Spray caught under an engine hatch leaves by a spout on the lid. We don't want a hose on a moving lid, so something fixed to the transom has to catch the drips and pass them to a hose.

Datum: the spout's axis where it ends, with the lid shut. The spout is 18 mm outside and points straight down. As the lid opens it moves up and forward.

The transom's plywood face leans aft by 16°. The fixing point on it lies 140 mm aft of the axis and 18 mm lower, and takes two 4 mm wood screws, 28 mm apart on a level line. On the same face, a lifting eye's backing plate begins 25 mm to port of that point, and the oil bottle's foot 28 mm to starboard. The hose leads down to the bilge and has an 18 mm bore.

Engine bay: warm, damp, shaking. Only water and a light hose to carry. One a boat, ten a year.

Nothing may touch the spout, so the rim sits 5 mm below it and the lid lifts clear. The rim is 56 mm across and 50 inside, which leaves 16 mm round the spout for drips thrown off by movement. A cone 24 mm deep leads to a tail of 18 mm outside and 12 mm bore, ending 50 mm below the rim, on to which the hose is pushed. The tail is plain and no thicker than the hose's bore, so shaking would work off a hose that is only pushed on. I hold it with a stainless worm drive clip for 16 to 27 mm, since a hose with 3 mm of wall is 24 mm outside. Its band is 9 mm wide, and 24 mm of the tail is straight, which is room enough.

An arm 8 mm thick and 24 deep carries it from the transom. It stands on edge, since the load is weight and vertical shaking. Its foot is a 5 mm plate cut to the 16° lean, with two countersunk holes. It is 48 mm wide, which leaves 4 mm to the bottle's foot but only 1 mm to the backing plate, so that plate must sit square.

I print it in ASA, upside down. For that the rim, the arm and the foot's top edge all end in one plane, which lies on the print bed, and no support is needed.

CAD program (OpenSCAD, mm):

```openscad
/* Drip funnel. On an arm from the transom core, with a tail for the hose to the bilge.

The part's origin is the middle of its rim, 5 below the spout's end; x to starboard, y forward, z up. */

$fn = 96;
eps = 0.01;

SIDES = [1, -1];  // starboard, port
RAKE = 16;  // the transom leans aft
DECK_Z = 535;
HULL_WALL = 8;
LID_SKIN = 5;
COWL_AT = [-245, 125];
BAFFLE_DEPTH = 82;
// the spout, and the pot over it that catches the spray; SPOUT_AT is from the axis of the air cowl on the lid
SPOUT_AT = [-35, -20];
SPOUT_D = 18;
SPOUT_BORE = 12;
BAFFLE_CONE = 110;
BAFFLE_TAIL = 10;
// the spout ends just over a funnel on the transom, so no hose hangs on the lid
FUNNEL_D = 56;
FUNNEL_GAP = 5;
FUNNEL_S = 308;
FUNNEL_HALF = 14;
CORE_T = 22;
TRANSOM_T = HULL_WALL + 2 * CORE_T;
FOOT_T = 5;

BAFFLE_TIP = -BAFFLE_DEPTH - BAFFLE_CONE;
FUNNEL_Y = COWL_AT[1] + SPOUT_AT[1];  // the middle of its rim
FUNNEL_Z = DECK_Z - LID_SKIN + BAFFLE_TIP - BAFFLE_TAIL - FUNNEL_GAP;
FUNNEL_CONE = 24;
FUNNEL_L = 50;
ARM_T = 8;

r = FUNNEL_D / 2;

// the middle of the foot, on the transom's inner face
seat_y = TRANSOM_T * cos(RAKE) - FUNNEL_S * sin(RAKE) - FUNNEL_Y;
seat_z = TRANSOM_T * sin(RAKE) + FUNNEL_S * cos(RAKE) - FUNNEL_Z;

// y of the foot's mid-thickness at height z
function in_foot(z) = seat_y + FOOT_T / 2 / cos(RAKE) - (z - seat_z) * tan(RAKE);


module oblong(width, length, radius) {
    offset(r = radius)
        square([width - 2 * radius, length - 2 * radius], center = true);
}

// A hole with a seat for a wood screw of that diameter.
module countersink(d, depth) {
    rotate_extrude()
        polygon([
            [0, eps], [d, eps], [d, 0],
            [d / 2 + 0.25, 0.25 - d / 2],
            [d / 2 + 0.25, -depth - eps], [0, -depth - eps]
        ]);
}

// For two wood screws.
module mounting_feet(half) {
    difference() {
        linear_extrude(FOOT_T)
            oblong(2 * half + 20, 30, 6);
        for (side = SIDES)
            translate([side * half, 0, FOOT_T])
                countersink(4, FOOT_T);
    }
}

module funnel_foot() {
    difference() {
        translate([0, seat_y, seat_z])
            rotate([90 + RAKE, 0, 0])
                rotate([0, 180, 0])
                    mounting_feet(FUNNEL_HALF);
        // level with the rim
        translate([-50, seat_y - 50, 0])
            cube([100, 100, 50]);
    }
}

module arm() {
    rotate([90, 0, 90])
        linear_extrude(ARM_T, center = true)
            polygon([
                [in_foot(0), 0], [in_foot(-FUNNEL_CONE), -FUNNEL_CONE],
                [0, -FUNNEL_CONE], [0, 0]
            ]);
}

difference() {
    union() {
        arm();
        funnel_foot();
        // the clip that holds the hose on the tail isn't drawn
        rotate_extrude()
            polygon([
                [0, 0], [r, 0], [r, -4],
                [SPOUT_D / 2, -FUNNEL_CONE - 2],
                [SPOUT_D / 2, -FUNNEL_L], [0, -FUNNEL_L]
            ]);
    }
    rotate_extrude()
        polygon([
            [0, eps], [r - 3, eps], [r - 3, -3],
            [SPOUT_BORE / 2, -FUNNEL_CONE],
            [SPOUT_BORE / 2, -FUNNEL_L - eps], [0, -FUNNEL_L - eps]
        ]);
}
```
